Datum: centre of the aircraft, z = 0 at the tops of four posts, y aft.

- Holds a foam quadcopter body down on the frame beneath it, and is the visible centre panel.
- Posts: at x ±16.3, y ±15 mm, 3.7 mm across at the top, each with a 1.35 mm blind hole 5.8 mm deep.
- Foam skin under the cover: a shallow crown, 3.4 mm up at the centre, about 1 mm up at the posts, 0.2 mm up at x ±20, y 0. It has a 4.4 mm hole over each post.
- Rotors: four propellers sweep a radius of 28.8 mm about (±52, 0) and (0, ±55). Keep 3 mm off them.
- Load: the 70 g aircraft falling 1.5 m, with the foam trying to lift off.
- Quantity: 100,000 a year, indoors.

The cover has to spread four screw loads over soft foam and bend in a crash without cracking. I mould it in PP, 0.75 mm thick, with its underside following the foam's crown.

Four arcs keep it off the propellers. The tightest, at the rear, has a radius of 32 mm and leaves 3.2 mm to the blades. What remains between the arcs is four horns that reach out over the foam and curl up off it, by 0.6 mm at the tips of the front pair and nearly 8 mm at the tips of the rear pair.

At each post a 3.9 mm sleeve reaches down to the post's top, so the screw clamps plastic on plastic and the foam is squeezed by a set amount, however hard the screw is driven. Above it a flat pad, 5.6 mm across and 2.5 mm over the post, gives a washer-head screw a level seat on the sloping skin. The hole is 1.9 mm, for a 1.7 mm screw.

The part in CadQuery (millimetres):

```python
"""Top cover. x and y are the brief's; z = 0 lies 42.6 mm below the tops of the posts."""

import math
import cadquery as cq

SIDE_ROTOR_X, END_ROTOR_Y = 52, 55
END_RISE = 4
ROTORS = {
    "front": (-90, END_ROTOR_Y, END_RISE, 1, 58),
    "port": (0, SIDE_ROTOR_X, 0, -1, 105),
    "rear": (90, END_ROTOR_Y, END_RISE, 1, 116),
    "starboard": (180, SIDE_ROTOR_X, 0, -1, 40),
}
SKIN_X = (0, 14, 26, 38, 50, 70, 90, 112)
SKIN_Y = (-135, -110, -85, -60, -35, -10, 15, 40, 65, 90, 120)
UPPER_SKIN = (
    (45, 42.5, 38.5, 34.5, 32, 32, 32, 32),
    (45, 42.5, 38.5, 34.5, 32, 32, 32, 32),
    (45, 43, 39, 35.5, 33.5, 33, 33, 33),
    (42, 40.5, 38, 36, 35, 34, 34, 34),
    (44.5, 43.5, 41, 38.5, 36.5, 35, 34.5, 34.5),
    (46, 44, 41.5, 39, 37, 36, 36, 36),
    (46, 44, 41, 38.5, 37, 38, 39, 39.5),
    (44, 42, 39.5, 38, 37.5, 39.5, 42, 43),
    (38, 37.5, 37.5, 38, 38, 40, 42, 43),
    (36.5, 36.5, 37, 38, 38.5, 38.5, 38.5, 38.5),
    (36.5, 36.5, 37, 38, 38.5, 38.5, 38.5, 38.5),
)
RIM_Z = 36.5  # the outline is extruded up from here, below the cover
POST_X, POST_Y, POST_D, POST_Z = 16.3, 15, 3.9, 42.6
TOP_SCREW_D = 1.7
COVER_T, HORN_R = 0.75, 0.5
COVER = ((24.5, -34.5), (29, -21.5), (28.5, 22), (28.5, 37.5))
COVER_CUT = {"front": 35.5, "port": 34.5, "rear": 32, "starboard": 34.5}
CURL_FROM, CURL_REAR, CURL_FRONT = 25, 0.017, 0.003  # the horns lift off beyond the screws
COVER_SEAT_Z, COVER_SEAT_D = 45.1, 5.6


def blend(stations, values, at):
    """A smooth curve through the values that never overshoots them."""
    rates = [(b - a) / (t - s) for a, b, s, t in zip(values, values[1:], stations, stations[1:])]
    slopes = [rates[0], *(2 * p * q / (p + q) if p * q > 0 else 0 for p, q in zip(rates, rates[1:])), rates[-1]]
    k = min(max(sum(s <= at for s in stations) - 1, 0), len(rates) - 1)
    step = stations[k + 1] - stations[k]
    t = min(max((at - stations[k]) / step, 0), 1)
    return (1 - t) ** 2 * ((1 + 2 * t) * values[k] + t * step * slopes[k]) + t * t * ((3 - 2 * t) * values[k + 1] + (t - 1) * step * slopes[k + 1])


def steps(start, end, count):
    return [start + (end - start) * k / count for k in range(count + 1)]


def skin(table, x, y):
    half = [blend(SKIN_Y, column, y) for column in zip(*table)]
    return blend([-s for s in SKIN_X[:0:-1]] + list(SKIN_X), half[:0:-1] + half, x)


def upper(x, y):
    return skin(UPPER_SKIN, x, y)


def slab(top, bottom, xs, ys):
    """The solid between two skins, each a function of x and y."""
    sections = []
    for y in ys:
        above, below = ([cq.Vector(x, y, height(x, y)) for x in xs] for height in (top, bottom))
        curves = [cq.Edge.makeSpline(points, parameters=xs) for points in (above, below)]
        sections.append(
            cq.Wire.assembleEdges(
                [curves[0], cq.Edge.makeLine(above[-1], below[-1]), curves[1], cq.Edge.makeLine(below[0], above[0])]
            )
        )
    return cq.Solid.makeLoft(sections)


def both_sides(half):
    return [*half, *((-x, *rest) for x, *rest in reversed(half) if x)]


def rotor_centre(name):
    bearing, length = ROTORS[name][:2]
    return length * math.cos(math.radians(bearing)), length * math.sin(math.radians(bearing))


def post_places():
    return [(sx * POST_X, sy * POST_Y) for sx in (1, -1) for sy in (1, -1)]


def bore(x, y, z0, z1, d):
    return cq.Workplane("XY", origin=(x, y, z0)).circle(d / 2).extrude(z1 - z0)


def cover_skin(x, y):
    """The cover's underside: it lies on the foam, and its horns curl up."""
    beyond = max((abs(x) + abs(y)) / math.sqrt(2) - CURL_FROM, 0)
    return upper(x, y) + (CURL_REAR if y > 0 else CURL_FRONT) * beyond**2


def cover_layer(low, high):
    return slab(lambda x, y: cover_skin(x, y) + high, lambda x, y: cover_skin(x, y) + low, steps(-36, 36, 18), steps(-40, 44, 21))


def make_top_cover():
    cover = cq.Workplane("XY", origin=(0, 0, RIM_Z)).polyline(both_sides(COVER)).close().extrude(20)
    for name, radius in COVER_CUT.items():
        cover = cover.cut(bore(*rotor_centre(name), RIM_Z, RIM_Z + 20, 2 * radius))
    cover = cover.edges("|Z").filter(lambda edge: abs(edge.Center().y) > CURL_FROM).fillet(HORN_R)
    cover = cover.intersect(cq.Workplane(obj=cover_layer(0, COVER_T)))
    above = cq.Workplane(obj=cover_layer(COVER_T / 2, 5))
    for x, y in post_places():
        cover = (
            cover.union(bore(x, y, POST_Z, COVER_SEAT_Z, COVER_SEAT_D).intersect(above))
            .union(bore(x, y, POST_Z, COVER_SEAT_Z - 0.5, POST_D))
            .cut(bore(x, y, POST_Z, COVER_SEAT_Z, TOP_SCREW_D + 0.2))
        )
    return cover


result = make_top_cover()
```
